- Keeps a pivot shaft of a small lift from moving endways, and keeps the part on it from sliding off.
- Each robot needs eight: 12,000 a year.
- The shaft is 13.95 mm thick. Its end is flush with the part round it, or up to 0.2 mm proud, and has two M3 threads 7 mm apart, even about its centre.
- The hole round the shaft is 14 mm, or 16 mm where a bush sits.
- Beside one pair of shafts, a plate lies 16 mm from the shaft's axis.
- Sideways thrust: 196 N, half the weight of the 40 kg load.
- Indoor air, no washing.

A cap has to reach past a 16 mm hole and stay within 16 mm of the axis. At 22 mm across it overlaps the larger hole by 3 mm all round and leaves 5 mm to the plate.

Such a disc is quickest parted from bar. Free-cutting steel suits 12,000 a year on a lathe, and zinc protects it indoors.

The two M3 screws see 196 / (2 x 5) = 20 MPa, so size is no issue. Two of them also keep the cap from turning loose with the joint, which a single central screw could do. At 3 mm thick, the cap takes their countersunk heads whole, and its outer face stays flat. The countersinks are 6.7 mm across at a 7 mm pitch, so they just miss each other.

The part in build123d (millimetres):

```python
"""Small cap."""

import math
from collections import namedtuple
from build123d import *

CAP_T, CAP_PITCH, CAP_D, SMALL_CAP_D = 3, 7, 30, 22
CLEAR = {3: 3.4, 4: 4.5, 5: 5.5, 6: 6.6, 8: 9}
SUNK_HEAD = 2.24  # ISO 10642: the head's diameter over the thread's
DOWN = (0, 0, -1)
Drilled = namedtuple("Drilled", "at along d depth tap thread sink ream counter", defaults=(0, 0, 0, False, None))


def clearance(at, along, size, depth, sunk=False, counter=None):
    """A hole that a screw passes, plain, countersunk or counterbored (diameter, depth)."""
    return Drilled(at, along, CLEAR[size], depth, sink=round(SUNK_HEAD * size, 2) if sunk else 0, counter=counter)


def drill(holes):
    """Cuts these holes in the part that is being built."""
    tools = []
    for h in holes:
        place = Plane(h.at, z_dir=h.along)
        tools.append(Solid.make_cylinder(h.d / 2, h.depth + 0.5, place.offset(-0.5)))
        if h.tap:
            tools.append(Solid.make_cylinder(h.tap / 2, h.thread + 0.5, place.offset(-0.5)))
        if h.sink:
            tools.append(Solid.make_cone(h.sink / 2, h.d / 4, h.sink / 2 - h.d / 4, place))
        if h.counter:
            tools.append(Solid.make_cylinder(h.counter[0] / 2, h.counter[1] + 0.5, place.offset(-0.5)))
    add(tools, mode=Mode.SUBTRACT)


def rounded_polygon(points):
    """A face through corners (u, v) or (u, v, radius)."""
    with BuildSketch() as shape:
        with BuildLine():
            Polyline([p[:2] for p in points], close=True)
        make_face()
        for p in points:
            if len(p) > 2 and p[2]:
                fillet(shape.vertices().sort_by_distance((p[0], p[1], 0))[0], p[2])
    face = shape.sketch.face()
    return face if face.normal_at().Z > 0 else -face


def stepped(steps, lead=0.5):
    """The outline (radius, z) of a shaft or bore from z = 0, through steps (diameter, length), with a chamfer on each outer corner."""
    points, z = [], 0
    for k, (d, length) in enumerate(steps):
        before = min(lead, (d - steps[k - 1][0]) / 2) if k else lead
        after = min(lead, (d - steps[k + 1][0]) / 2) if k + 1 < len(steps) else lead
        points += [(d / 2 - before, z), (d / 2, z + before)] if before > 0 else [(d / 2, z)]
        z += length
        points += [(d / 2, z - after), (d / 2 - after, z)] if after > 0 else [(d / 2, z)]
    return [p for k, p in enumerate(points) if k == 0 or math.dist(p, points[k - 1]) > 1e-9]


def turn(outside, inside=None):
    """Revolves the room between an outline and a bore's outline, or the axis."""
    inside = inside or [(0, outside[0][1]), (0, outside[-1][1])]
    revolve(Plane.XZ * rounded_polygon([*outside, *inside[::-1]]), Axis.Z)


CAP_SCREWS = [(0, s * CAP_PITCH / 2) for s in (1, -1)]
CAP_HOLES = [clearance((x, y, CAP_T), DOWN, 3, CAP_T + 1, sunk=True) for x, y in CAP_SCREWS]
Turned = namedtuple("Turned", "outside inside holes", defaults=(None, ()))
CAP, SMALL_CAP = (Turned(stepped([(d, CAP_T)]), holes=CAP_HOLES) for d in (CAP_D, SMALL_CAP_D))
spec = SMALL_CAP

with BuildPart() as part:
    turn(spec.outside, spec.inside)
    if spec.holes:
        drill(spec.holes)

result = part.part
```
